Closes the undriven end of a linear table's channel-shaped base, 150 mm wide. x is from the centre, z from the base's underside, depth from the base's end face.

- Ball screw bearing, 26 × 8 mm, at z = 35. It must slide lengthwise, and this block sets its position.
- Base: M5 threads at (±50, 8), M4 at (±67, 46.5); 4 mm dowels at (±62, 7) project 5 mm.
- Two 6 × 24 mm stop pins at (±45.5, 46) project 17 mm inward. Round each, a 14 × 25 mm rubber bumper stands on the block and presses it with 2 kN when squeezed by 8 mm, level with the pin's end. A harder blow then strikes the pin too.
- Arched cover: inner radius 25.5 about the bearing, edges 75 mm wide with their underside at z = 51. Sealing strips lie at z = 55.
- At depth 11.5: M3 clamp screws at x = ±30.5 and ±60.5, 3 mm pins at ±45.5.
- A 4 mm driver must pass at 0, 45, 135, 180, 225 and 315° on a 38 mm circle.
- A closing plate takes M4 screws at (±31, 35).
- Only the base may touch the machine bed. 1,000 a year.

Many accurate holes in one flat piece, at 1,000 a year, point to milling from plate. 6061-T6 is strong enough and anodises well. A thickness of 16 mm holds the bearing and leaves room for the clamps.

The 26 mm bore goes straight through with no shoulder, so the bearing can slide as the screw warms. Dowel holes reamed to 4.02 mm fix the block's position and therefore the screw's.

The stop pins sit 7 mm deep on flat floors, 9 mm from the outer face. The strip pins' holes come down 3 mm behind the upper half of these floors. Each bumper's 2,000 N, spread over the block's face round the pin, is about 20 MPa, which the alloy carries. Only a harder blow reaches the pins. Allowing for the chamfer, a pin's 4.8 mm face brings the floor to the alloy's yield, 240 MPa, at about 4.3 kN; beyond that the pin dents its floor and sinks in. After such a blow, measure how far the pins project, and replace the block if one has sunk.

The top follows the cover: a hump of 25.3 mm radius inside its arch, a seat at z = 51 for its edges, and shoulders at 55 for the strips. Six 5.5 mm holes pass the driver. The outline starts at z = 0.5, so the block never touches the bed. It takes three set-ups, then tumbling and black anodising.

The model, in build123d:

```python
"""Far end block."""

import math
from build123d import *

WIDTH = 150
TRAVEL = 600
OVERTRAVEL = 20
BASE_L = 874
END_T = 16
AXIS_Z = 35  # ball screw, motor and the cover's arch
DECK_Z = 55  # top of base, end blocks and the cover's edges
DECK_T = 4
EDGE = WIDTH / 2
PITCH = {3: 0.5, 4: 0.7, 5: 0.8, 6: 1.0}
CLEAR = {3: 3.4, 4: 4.5, 5: 5.5, 6: 6.6}
COUNTERBORE = {3: 6.2, 4: 8, 5: 9.5, 6: 11}
DRILL_POINT = 140
MOUTH = 0.3  # chamfer on tapped and reamed holes
LEAD_IN = 0.5  # chamfer on seats and spigots
REAM_STOCK, REAM_ROOM = 0.2, 0.6  # a reamed hole is drilled so much smaller and deeper
CLAMP_OUT_THREAD = 9.5
CLAMP_IN_THREAD = 6
LID_THREAD = 9
DOWEL_L = 12
DOWEL_IN = 7
DOWEL_SLIP = 4.02
RAIL_X = 45.5
SLOT_W = 16  # the two slots that the carriage reaches through
SLOPE_W, SLOPE_H = 8, 3  # along the top edges
LOW_SCREW, LOW_GRIP = (50, 8), 10.5  # M5 through the end blocks
TOP_SCREW, TOP_GRIP = (67, 46.5), 7  # M4 through the end blocks
END_DOWEL, END_DOWEL_DEEP = (62, 7), DOWEL_L - DOWEL_IN + 1
ARCH_R = 28.5
ARCH_T = 3
COVER_X = RAIL_X - SLOT_W / 2
STRIP_T = 0.15
CLAMP_W = 9
CLAMP_T = 1.2
CLAMP_PITCH = 30
CLAMP_LINE = END_T - CLAMP_W / 2  # from an end block's inner face
PIN_L = 8
PIN_PRESS = 2.98
PIN_IN = PIN_L - CLAMP_T - STRIP_T
FOOT_L = 184
NUT_PCD = 38
NUT_ANGLES = (0, 45, 135, 180, 225, 315)
NUT_KEY_WAY = 5.5  # holes in the far block, under its cover plate, for a straight 4 mm driver to the nut screws
MILL_R = 5.5  # inside corners that a 10 mm cutter leaves
RADIAL = (10, 26, 8)  # 6000-2RZ
HUMP_R, SEAT_PLAY = ARCH_R - ARCH_T - 0.2, 0.2
END_Z = 0.5  # the end blocks stand clear of the machine bed, so that only the base's milled underside bears on it
BUMPER_STROKE = 8
BUMPER_Z = 46
BUMPER_L = (BASE_L - TRAVEL - FOOT_L) / 2 - OVERTRAVEL
STOP_PIN_L = 24
STOP_PIN_PRESS = 5.98
STOP_PIN_IN = STOP_PIN_L - BUMPER_L + BUMPER_STROKE
LID_SCREW_X = 31
DOWN = (Align.CENTER, Align.CENTER, Align.MAX)
STANDING = (Align.CENTER, Align.MIN)


def paired(*points):
    """Each (x, other) on both sides of the centre plane."""
    return [(side * x, other) for x, other in points for side in (-1, 1)]


def row(pitch, count):
    return [pitch * (k - (count - 1) / 2) for k in range(count)]


def bolt_circle(diameter, angles, height=0):
    return [(diameter / 2 * math.cos(math.radians(a)), height + diameter / 2 * math.sin(math.radians(a))) for a in angles]


NUT_SCREWS = bolt_circle(NUT_PCD, NUT_ANGLES, AXIS_Z)
CLAMP_IN_X, CLAMP_OUT_X = (RAIL_X + x for x in row(CLAMP_PITCH, 2))


def across(y, way=1):
    """The plane square to the travel at y, with its normal along way x Y and its own y upward."""
    return Plane(origin=(0, y, 0), x_dir=(-way, 0, 0), z_dir=(0, way, 0))


def symmetric(half):
    return half + [(-x, *rest) for x, *rest in reversed(half)]


def rounded(corners, radius=0):
    """A polygon; a corner's third number is its radius, in place of the common one."""
    radii = {c[:2]: c[2] if len(c) > 2 else radius for c in corners}
    with BuildSketch() as shape:
        Polygon(*radii, align=None)
        for r in sorted(set(radii.values()) - {0}):
            fillet([v for v in shape.vertices() if any(q == r and math.dist(p, (v.X, v.Y)) < 1e-6 for p, q in radii.items())], r)
    return shape.sketch


def arched(radius, level, half_width, bottom, blend):
    """A slab from bottom to level, with a hump about the screw's axis blended into its top."""
    with BuildSketch() as shape:
        with Locations((0, AXIS_Z)):
            Circle(radius)
        with Locations((0, level)):
            Rectangle(2 * half_width, radius + AXIS_Z, align=STANDING, mode=Mode.INTERSECT)
        with Locations((0, bottom)):
            Rectangle(2 * half_width, level - bottom, align=STANDING)
        fillet([v for v in shape.vertices() if abs(v.Y - level) < 1e-6 and abs(v.X) < half_width - 1e-6], blend)
    return shape.sketch


def turned(profile):
    """A solid of revolution about z from its (radius, z) corners."""
    with BuildPart() as solid:
        with BuildSketch(Plane.XZ):
            Polygon(*profile, align=None)
        revolve(axis=Axis.Z)
    return solid.part


def point_length(d):
    return d / 2 / math.tan(math.radians(DRILL_POINT / 2))


def drill_depth(d, thread):
    return thread + 3 * PITCH[d]


def tapped(d, thread, through=False):
    """Cuts a tapped hole, with its chamfer and the tap drill's end, at each of the current locations."""
    core, deep = d - PITCH[d], drill_depth(d, thread)
    end = [(0, -thread)] if through else [(core / 2, -thread), (core / 2, -deep), (0, -deep - point_length(core))]
    add(turned([(0, 0), (d / 2 + MOUTH, 0), (d / 2, -MOUTH), (d / 2, -thread), *end]), mode=Mode.SUBTRACT)


def reamed(d, deep, room=REAM_ROOM):
    """Cuts a blind dowel hole, with its chamfer and the drill's end, at each of the current locations."""
    core, end = round(d - REAM_STOCK, 1), deep + room
    below = [(core / 2, -end)] if room else []
    add(turned([(0, 0), (d / 2 + MOUTH, 0), (d / 2, -MOUTH), (d / 2, -deep), (core / 2, -deep), *below, (0, -end - point_length(core))]), mode=Mode.SUBTRACT)


def pin_seat(d, deep):
    """Cuts a reamed hole with a flat floor for its pin to stand on, at each of the current locations."""
    core, land = round(d - REAM_STOCK, 1), deep - REAM_ROOM
    add(turned([(0, 0), (d / 2 + MOUTH, 0), (d / 2, -MOUTH), (d / 2, -land), (core / 2, -land), (core / 2, -deep), (0, -deep)]), mode=Mode.SUBTRACT)


def bored(d, deep, lead_in=MOUTH):
    """Cuts a through or flat-bottomed seat with its lead-in at each of the current locations."""
    add(turned([(0, 0), (d / 2 + lead_in, 0), (d / 2, -lead_in), (d / 2, -deep), (0, -deep)]), mode=Mode.SUBTRACT)


def counterbored(d, sink, through):
    """Cuts the hole for a socket cap screw at each of the current locations."""
    Cylinder(COUNTERBORE[d] / 2, sink, align=DOWN, mode=Mode.SUBTRACT)
    Cylinder(CLEAR[d] / 2, through, align=DOWN, mode=Mode.SUBTRACT)


def end_outline():
    """The end blocks from the face: the hump carries the cover, the shoulders carry the strips."""
    seat_x, under = COVER_X + SEAT_PLAY, DECK_Z - DECK_T
    with BuildSketch() as outline:
        add(rounded(symmetric([(EDGE, END_Z, 1), (EDGE, DECK_Z - SLOPE_H, 1.5), (EDGE - SLOPE_W, DECK_Z, 4), (seat_x, DECK_Z), (seat_x, under)])))
        add(arched(HUMP_R, under, seat_x, END_Z, MILL_R))
    return outline.sketch


def end_blank():
    """What both end blocks have. The inner face lies at y = 0, the outer one at END_T."""
    with BuildPart() as block:
        with BuildSketch(across(0)):
            add(end_outline())
        extrude(amount=END_T)
        with Locations(across(END_T)):
            with Locations(*paired(LOW_SCREW)):
                counterbored(5, END_T - LOW_GRIP, END_T)
            with Locations(*paired(TOP_SCREW)):
                counterbored(4, END_T - TOP_GRIP, END_T)
        with Locations(across(0, -1)), Locations(*paired((RAIL_X, BUMPER_Z))):
            pin_seat(STOP_PIN_PRESS, STOP_PIN_IN)
        with Locations(Plane.XY.offset(DECK_Z)):
            with Locations(*paired((CLAMP_OUT_X, CLAMP_LINE))):
                tapped(3, CLAMP_OUT_THREAD)
            with Locations(*paired((RAIL_X, CLAMP_LINE))):
                reamed(PIN_PRESS, PIN_IN + 1)
        with Locations(Plane.XY.offset(DECK_Z - DECK_T)), Locations(*paired((CLAMP_IN_X, CLAMP_LINE))):
            tapped(3, CLAMP_IN_THREAD)
    return block.part


with BuildPart() as block:
    add(end_blank())
    with Locations(across(0, -1)):
        with Locations((0, AXIS_Z)):
            bored(RADIAL[1], END_T, LEAD_IN)  # the 6000 bearing floats in this bore
        with Locations(*NUT_SCREWS):
            Hole(NUT_KEY_WAY / 2)
        with Locations(*paired(END_DOWEL)):
            reamed(DOWEL_SLIP, END_DOWEL_DEEP)
    with Locations(across(END_T)), Locations(*paired((LID_SCREW_X, AXIS_Z))):
        tapped(4, LID_THREAD)

result = block.part
```
